Background: eight spring contacts in an RJ45 socket carry signals and power from the plug's blades to a circuit board. They solder in two rows; this one is for the row nearer the face. Heights count from the coupler's lower side, depths from the socket's face.

- Board: from 1.75 to 2.35 high, starting 3.5 deep; plated hole 0.6 mm across, 6.3 deep. Plastic begins at 1.2 high beneath it.
- The socket's floor is at 5.4. Blades stay above it, at about 6.1, and the contact comes up through it to meet them. It should slope at 13 to 24 degrees there.
- The free end lies in a comb slot 0.6 wide, from 8.5 to 9.6 deep, with its roof at 7.26. It should press on the roof when no plug is in.
- Front wall at 1.2 deep; pitch 1.02.
- At least 1 N on the blade, and 0.5 A.
- It must stay in its hole until soldered.
- 4,608,000 a year.

From the hole to the comb is only 2.2 mm, too short for a straight spring. So the strip runs forward from its tail, turns back in a hairpin near the front wall, and only then rises to the comb. The top of the hairpin runs level at 5.28, just under the floor.

The beam leaves it at 22.5 degrees, as the plug will flatten it; I expect 13.5 or more under a blade. Free, its tip would reach 7.56, so the comb's roof preloads it by 0.3. I expect 1.0 to 1.7 N on the blade, to be tested.

The strip is phosphor bronze, 0.45 thick and 0.5 wide, stamped, formed and plated, with gold where the blade touches. Inner bend radii are 0.9, two thicknesses. The hairpin bends most, so it is 0.65 wide there, which still leaves 0.37 to the next contact.

The tail measures 0.67 across its corners. They bite in the 0.6 hole and hold it for soldering. Its pointed end stands 0.2 below the board.

CAD program (CadQuery, mm):

```python
"""Short contact."""

from math import copysign, cos, radians, sin
import cadquery as cq

CONTACT_W, CONTACT_T, CONTACT_R = 0.5, 0.45, 0.9
LEG_Z, LEG_RISE, BEAM_L, BEAM_RISE = 2.8, 10, 5.8, 22.5
HAIRPIN_Y, HAIRPIN_W, HAIRPIN_L = 2.65, 0.65, 0.8  # wider where it bends most
TAIL_SHORT = 6.3
TAIL_END = 1.55
TAIL_POINT = 0.15
BEND_R = CONTACT_R + CONTACT_T / 2  # of a contact's middle line
LEG_START = (HAIRPIN_Y + BEND_R * sin(radians(LEG_RISE)), LEG_Z + BEND_R * (1 - cos(radians(LEG_RISE))))


def bent(start, heading, thickness, radius, steps):
    """Section of a bent strip; steps are the flats and bends of its middle line, in turn."""
    (y, z), angle = start, radians(heading)
    middle = [(y, z, angle)]
    for i, step in enumerate(steps):
        if i % 2 == 0:
            y, z = y + step * cos(angle), z + step * sin(angle)
            middle.append((y, z, angle))
        else:
            r = copysign(radius + thickness / 2, step)
            for _ in range(2):  # to the middle of the bend, then to its end
                turned = angle + radians(step) / 2
                y += r * (sin(turned) - sin(angle))
                z += r * (cos(angle) - cos(turned))
                angle = turned
                middle.append((y, z, angle))

    t = thickness / 2
    left = [(y - t * sin(a), z + t * cos(a)) for y, z, a in middle]
    right = [(y + t * sin(a), z - t * cos(a)) for y, z, a in middle]
    section = cq.Workplane("YZ").moveTo(*right[0])
    for side in (left, right[::-1]):
        section = section.lineTo(*side[0]).lineTo(*side[1])
        for i in range(2, len(side), 3):
            section = section.threePointArc(side[i], side[i + 1]).lineTo(*side[i + 2])
    return section.close()


def contact_steps(tail):
    """Flats and bends from the tail's end to the tip. The hairpin ends level, under the plug's body, and the beam rises from there."""
    rise, turn = radians(LEG_RISE), 90 + LEG_RISE
    leg = (tail - LEG_START[0] - BEND_R * (1 + sin(rise))) / cos(rise)
    return (LEG_START[1] + leg * sin(rise) - BEND_R * cos(rise) - TAIL_END, turn, leg, -turn - 90, HAIRPIN_L, BEAM_RISE, BEAM_L)


tail = TAIL_SHORT

steps = contact_steps(tail)
contact = (
    bent((tail, TAIL_END), 90, CONTACT_T, CONTACT_R, steps)
    .extrude(CONTACT_W / 2, both=True)
    .faces("<Z")
    .edges("|Y")
    .chamfer(TAIL_POINT)
)

start = (
    LEG_START[0] + HAIRPIN_L * cos(radians(LEG_RISE)),
    LEG_START[1] + HAIRPIN_L * sin(radians(LEG_RISE)),
)
hairpin = bent(start, 180 + LEG_RISE, CONTACT_T, CONTACT_R, (HAIRPIN_L, *steps[3:5])).extrude(HAIRPIN_W / 2, both=True)

result = contact.union(hairpin)
```
